- This rod joins a rotor's swashplate to one blade's pitch horn. It also drags the swashplate's upper ring round with the rotor.
- Datum: the hinge axis at the horn.
- Hinge: a shoulder screw, 6 mm across, with 8 mm between horn and head. It runs in a PTFE-lined wrapped plain bush to ISO 3547, 8 mm outside and 6 mm long, pressed into the link.
- Lower end: a ball joint, its centre 117.9 mm from the hinge. Its M5 female shank is 27 mm long from the ball, with a 2.5 mm lock nut behind it.
- Loads: 100 N along the rod, changing sign at 950 rpm. 7 N at the ball, along the hinge axis, from the ring's drag.
- The hinge must hold the rod in plane, with little play.
- Open to dust and rain. 40 a year.

A round rod with two ball ends would push but couldn't drag, so this link is a flat bar with a hinge eye. It is milled from 7075-T6.

It is 7.8 mm thick: in the 8 mm between horn and screw head, that leaves 0.2 mm of play and holds the bar in plane. The ring's drag bends it with 7 × 118 = 830 Nmm, and a shank of 8 x 7.8 mm takes that at 10 MPa. The 100 N along it add under 2 MPa.

The eye is 13 mm across, so 2.5 mm of metal stands round the bush. The bush's hole is reamed to 8 H7, which is 8.000 to 8.015 mm: a wrapped bush is made 0.025 to 0.055 mm over its 8 mm, to press into such a hole. In a hole of 7.98 mm its bore would close by at least 0.02 mm more than it should, and could bind on the screw. Radii of 10 mm lead from eye to shank.

Length: 117.9 − 27 − 2.5 leaves 88.4 mm from hinge to end face. There an M5 thread, 11.5 mm deep, takes a stud, on which the ball joint is set to length.

CAD program (OpenSCAD, mm):

```openscad
// Driver link.

$fn = 96;
eps = 0.01;

PITCH = 0.8;  // M5
BLADE_PITCH = 6;
HORN_R = 40;
ROD_END_L = 27;
JAM_NUT = 2.5;
DRIVER_BUSH = [8, 6];
DRIVER_EYE = 13;
DRIVER_W = 8;
DRIVER_T = 7.8;
SWASH_Z = -136;
LUG_UP = 14;
LUG_R = 45;

HORN_BALL = HORN_R * [0, cos(BLADE_PITCH), -sin(BLADE_PITCH)];
DRIVER_CENTRES = norm(HORN_BALL - [0, LUG_R, SWASH_Z + LUG_UP]);
DRIVER_L = round(10 * (DRIVER_CENTRES - ROD_END_L - JAM_NUT - 0.05)) / 10;
THREAD_D = 5;
THREAD_L = 11.5;
BLEND_R = 10;

eye = DRIVER_EYE / 2;

function unit(v) = v / norm(v);

// The arc of radius r that rounds corner p between its neighbours.
function fillet(before, p, after, r) =
    let (
        a = unit(before - p),
        b = unit(after - p),
        half = acos(a * b) / 2,
        centre = p + unit(a + b) * r / sin(half),
        start = p + a * r / tan(half) - centre,
        from = atan2(start[1], start[0]),
        turn = sign(cross(-a, b)) * (180 - 2 * half),
        steps = ceil($fn * abs(turn) / 360)
    )
    [for (i = [0 : steps]) centre + r * [cos(from + turn * i / steps), sin(from + turn * i / steps)]];

module outline() {
    shoulder = [eye, -eye];
    neck = [3 * eye, -DRIVER_W / 2];
    side = concat(
        [[0, -eye]],
        fillet([0, -eye], shoulder, neck, BLEND_R),
        fillet(shoulder, neck, [DRIVER_L, -DRIVER_W / 2], BLEND_R),
        [[DRIVER_L, -DRIVER_W / 2]]
    );
    circle(r = eye);
    polygon(concat(side, [for (i = [len(side) - 1 : -1 : 0]) [side[i][0], -side[i][1]]]));
}

// A blind tapped hole along +z, with its core drilled two pitches deeper.
module tapped(d, depth, pitch) {
    translate([0, 0, -eps]) {
        cylinder(d = d, h = depth + eps);
        cylinder(d = d - pitch, h = depth + 2 * pitch + eps);
    }
}

difference() {
    linear_extrude(DRIVER_T) outline();

    // H7 for the wrapped bush, which is made oversize
    translate([0, 0, -eps]) cylinder(d = DRIVER_BUSH[0], h = DRIVER_T + 2 * eps);

    translate([DRIVER_L, 0, DRIVER_T / 2]) rotate([0, -90, 0]) tapped(THREAD_D, THREAD_L, PITCH);
}
```
